- Moving part of a cold-water tap: two turns of the knob raise it 2.5 and lift a rubber washer off its seat, and it stays where it is left.
- Datum: the valve seat, heights upward along the axis.
- Seat: 5 bore, in a pocket of 10 diameter whose rim is at 2.1.
- Washer: 8 x 3 with a 2.4 hole, squeezed 0.4 when shut and, once the spindle is out, replaceable without tools.
- Bonnet: 12 bore from 6 to 18.5, then M10x1.25 female up to 29.5. The spindle goes in from below, and the step at 18.5 stops it when open.
- O-ring 9 x 1.5 seals in the 12 bore.
- Knob, when shut: square hole from 31.5 to 43, 6.06 at the top and widening downward by 0.6° a side; held by an M3 screw from above.
- Water at 6 bar; up to 68 N upward if the hose is blocked. Knob torque about 0.3 N m.
- 600 a year.

Two turns for 2.5 mm means a 1.25 mm pitch, so the thread is M10x1.25, fine enough to stay put by friction. The part is turned from C360 brass; only the square is milled.

- **Washer pin:** 2.5 mm with a 4 mm head. The washer buttons over it, and the head fits inside the 5 mm seat.
- **Plunger:** 11.9 mm, with its lower face 2.6 mm above the seat when shut. That squeezes the washer by 0.4. If forced, it lands on the pocket's rim 0.5 mm further on.
- **Upper shoulder:** at 16 mm, so it meets the bonnet's step after 2.5 mm.
- **O-ring groove:** 9.5 mm diameter and 2 mm wide, squeezing the ring by 17% in the 12 mm bore.
- **Relief under the thread:** 8.2 mm, the narrowest section between O-ring and thread: 68 / (π/4 x 8.2²) = 1.3 MPa.
- **Stem:** 8.4 mm, slim enough to pass up through the bonnet's thread. Its 6 mm square has the same 0.6° taper as the knob's hole and is tapped M3.

The model, in CadQuery:

```python
"""Spindle, in its shut position; z = 0 lies 21 below the valve seat, and z runs up the axis."""

from math import radians, tan
import cadquery as cq

HEAD_BOSS = 38
SEAT = 21
LIFT = 2.5
SPINDLE_D = 10
HUB_AT = 52.5
STEM_END = 64


def turned(*outline):
    """A round piece from its half section of (radius, z)."""
    return cq.Workplane("XZ").polyline(outline).close().revolve(360, (0, 0, 0), (0, 1, 0))


def drill(d, depth, point=118):
    """A blind hole with the drill's point, from the origin along -z."""
    return turned((0, 0), (d / 2, 0), (d / 2, -depth), (0, -depth - d / 2 / tan(radians(point / 2))))


COPPER = 1.5
BONNET_BORE = 12
WASHER_T, PIN, TIP, SQUARE, SQUARE_TAPER = 3, 2.5, SEAT - 2, 6, 0.6
PLUNGER, SHOULDER, GLAND = SEAT + WASHER_T - 0.4, HEAD_BOSS + COPPER - LIFT, 31
PLUNGER_R, GLAND_D, RELIEF_D, STEM_D = BONNET_BORE / 2 - 0.05, 9.5, 8.2, 8.4
SPINDLE_FOOT = [(1.1, TIP), (2, TIP + 1.2), (2, PLUNGER - WASHER_T), (PIN / 2, PLUNGER - WASHER_T), (PIN / 2, PLUNGER),  # the pin's head keeps the washer on
                (PLUNGER_R - 0.2, PLUNGER), (PLUNGER_R, PLUNGER + 0.5), (PLUNGER_R, GLAND), (GLAND_D / 2, GLAND), (GLAND_D / 2, GLAND + 2), (PLUNGER_R, GLAND + 2)]
SPINDLE_STEM = [(PLUNGER_R, SHOULDER), (RELIEF_D / 2, SHOULDER), (RELIEF_D / 2, SHOULDER + 2), (SPINDLE_D / 2, SHOULDER + 2), (SPINDLE_D / 2, HUB_AT - 1),
                (STEM_D / 2, HUB_AT), (STEM_D / 2, STEM_END)]

# the square widens from the stem's end down to the hub
square_length = STEM_END - HUB_AT
square_foot = SQUARE + 2 * square_length * tan(radians(SQUARE_TAPER))
square = (
    cq.Workplane("XY", origin=(0, 0, HUB_AT))
    .rect(square_foot, square_foot)
    .workplane(offset=square_length)
    .rect(SQUARE, SQUARE)
    .loft()
)
around_square = (
    cq.Workplane("XY", origin=(0, 0, HUB_AT))
    .circle(SPINDLE_D / 2)
    .extrude(square_length)
    .cut(square)
)

spindle = (
    turned((0, TIP), *SPINDLE_FOOT, *SPINDLE_STEM, (0, STEM_END))
    .cut(around_square)
    .cut(drill(2.5, 10).translate((0, 0, STEM_END)))
    .cut(cq.Workplane("XY", origin=(0, 0, STEM_END)).circle(1.5).extrude(-7))  # M3
)

result = spindle
```
